A guide robot wears a low, fixed hand on each side of its round body. This part is the sleeve's cuff on the left. Heights count from the floor, angles from the middle of the back.
- It lies on the body's outside along a line from 115 degrees at height 582 mm to 94 degrees at height 398 mm.
- The body there is a 3 mm ABS shell: radius 341 mm at height 330, curving inward above that on a 900 mm arc. Its inside can be reached during assembly.
- The hand, 7 mm thick, begins 21.5 mm in front of that line, and the cuff should stand out clearly above it.
- A belt's top edge runs at height 375 mm.
- Visitors will tug at it. No fixing may show, and no sharp edge.
- Indoor use, silver colour, 10 a year.

The cuff has to follow a surface that curves both ways, on a slanting line, ten times a year. Printing in PA12 gives that fitted back without a tool; it is then sanded and painted silver.

Two round ridges, 23 mm wide at 19 mm pitch, read as a gathered sleeve and make it 42 mm wide, which leaves 0.5 mm to the hand. They are bent to the body's curve over the 220 mm length and stand 15 mm proud, twice the hand's thickness. The ends are rounded at 7 mm, so nothing catches a sleeve or a finger.

Because people will pull at it, it is screwed, not bonded. Two blind 2.8 mm holes, 11 mm deep, take 3.5 mm tapping screws from inside the shell. They sit under the rear ridge, about 147 mm apart, so the cuff can't turn. The back is cut 0.15 mm clear of the nominal shell, to leave room for paint.

CAD program (FreeCAD, mm):

```python
"""Left cuff. Two round ridges side by side, bent to the barrel."""

import math
import FreeCAD as App
import Part
from FreeCAD import Vector

WALL = 3  # the shell's mean thickness
BOND = 0.15  # play between the cuff's back and the shell; nothing is glued here
BARREL_R, WAIST_Z, BARREL_BOTTOM, BARREL_TOP = 341, 330, 83, 599
BARREL_UPPER_ARC, BARREL_LOWER_ARC = 900, 2000
CUFF_ENDS, CUFF_RIDGE_D, CUFF_RIDGE_PITCH, CUFF_H = ((115, 582), (94, 398)), 23, 19, 15  # angle, z
LEAD_IN = 0.5


def cos(degrees):
    return math.cos(math.radians(degrees))


def at(place, x=0, y=0, z=0):
    """A point of a place's own frame, in the frame that the place stands in."""
    return place.multVec(Vector(x, y, z))


def on_arc(centre, radius, z):
    """Radius from the robot's axis, and slope of the normal, where an arc of a profile passes the height z."""
    slope = math.degrees(math.asin((z - centre[1]) / radius))
    return centre[0] + radius * cos(slope), slope


def barrel_at(z, out=0):
    arc = BARREL_UPPER_ARC if z > WAIST_Z else BARREL_LOWER_ARC
    return on_arc((BARREL_R - arc, WAIST_Z), arc + out, z)


def spot(surface, angle, z):
    """A place on a shell's outside: z points out of it, x runs round it, y up it."""
    radius, slope = surface(z)
    turn = App.Placement(Vector(0, 0, 0), App.Rotation(Vector(0, 0, 1), angle))
    tilt = App.Rotation(Vector(0, 1, 0), -slope)
    axes = App.Rotation(Vector(0, 1, 0), Vector(0, 0, 1), Vector(1, 0, 0))
    return turn * App.Placement(Vector(radius, 0, z), tilt * axes)


def barrel_body(out=0, bottom=BARREL_BOTTOM, top=BARREL_TOP):
    """The solid barrel, grown by out."""
    low, lower, waist, upper, high = [
        Vector(barrel_at(z, out)[0], 0, z)
        for z in (bottom, (bottom + WAIST_Z) / 2, WAIST_Z, (top + WAIST_Z) / 2, top)
    ]
    profile = Part.Wire([
        Part.Arc(low, lower, waist).toShape(),
        Part.Arc(waist, upper, high).toShape(),
        Part.LineSegment(high, Vector(0, 0, top)).toShape(),
        Part.LineSegment(Vector(0, 0, top), Vector(0, 0, bottom)).toShape(),
        Part.LineSegment(Vector(0, 0, bottom), low).toShape(),
    ])
    return Part.Face(profile).revolve(Vector(0, 0, 0), Vector(0, 0, 1), 360)


def bore(place, diameter, depth=2 * WALL, above=WALL):
    """What a drill takes out when it enters at that place."""
    axis = place.Rotation.multVec(Vector(0, 0, 1))
    return Part.makeCylinder(diameter / 2, depth + above, at(place, z=-depth), axis)


def cuff_frame():
    """The left cuff's place, x along its chord and z out of the barrel; then the chord's length and the barrel's rise over it."""
    top, bottom = [at(spot(barrel_at, -angle, z)) for angle, z in CUFF_ENDS]
    middle = (top + bottom) * 0.5
    over = spot(barrel_at, math.degrees(math.atan2(middle.y, middle.x)), middle.z)
    along, out = (top - bottom).normalize(), at(over, z=1) - at(over)
    out = out - along * out.dot(along)
    place = App.Placement(middle, App.Rotation(along, out.cross(along), out))
    return place, (top - bottom).Length, (at(over) - middle).dot(out)


def cuff_spots(side):
    """Where the two screws enter a cuff: under its rear ridge."""
    frame, length, _ = cuff_frame()
    points = [at(frame, way * length / 3, -CUFF_RIDGE_PITCH / 2) for way in (1, -1)]
    return [spot(barrel_at, -side * math.degrees(math.atan2(p.y, p.x)), p.z) for p in points]


frame, length, rise = cuff_frame()
bend = length ** 2 / (8 * rise)
sweep = math.degrees(length / bend)

# One ridge: a slot, revolved about the y axis
r = CUFF_RIDGE_D / 2
high = bend + CUFF_H - r
low = high - CUFF_RIDGE_D
slot = Part.Wire([
    Part.Arc(Vector(0, r, high), Vector(0, 0, high + r), Vector(0, -r, high)).toShape(),
    Part.LineSegment(Vector(0, -r, high), Vector(0, -r, low)).toShape(),
    Part.Arc(Vector(0, -r, low), Vector(0, 0, low - r), Vector(0, r, low)).toShape(),
    Part.LineSegment(Vector(0, r, low), Vector(0, r, high)).toShape(),
])
profile = Part.Face(slot).rotated(Vector(0, 0, 0), Vector(0, 1, 0), -sweep / 2)
ridge = profile.revolve(Vector(0, 0, 0), Vector(0, 1, 0), sweep)
# The edges along the ridge are centred on x = 0, those of its ends are far from it
ends = [e for e in ridge.Edges if abs(e.CenterOfMass.x) > length / 4]
ridge = ridge.makeFillet(7, ends)

ridges = []
for way in (1, -1):
    shift = App.Placement(Vector(way * LEAD_IN, way * CUFF_RIDGE_PITCH / 2, rise - bend), App.Rotation())
    ridges.append(ridge.transformed((frame * shift).toMatrix()))
cuff = ridges[0].fuse(ridges[1]).removeSplitter()
cuff = cuff.cut(barrel_body(BOND))
for place in cuff_spots(-1):
    cuff = cuff.cut(bore(place, 2.8, 1, 11))

result = cuff.removeSplitter()
Part.show(result)
```
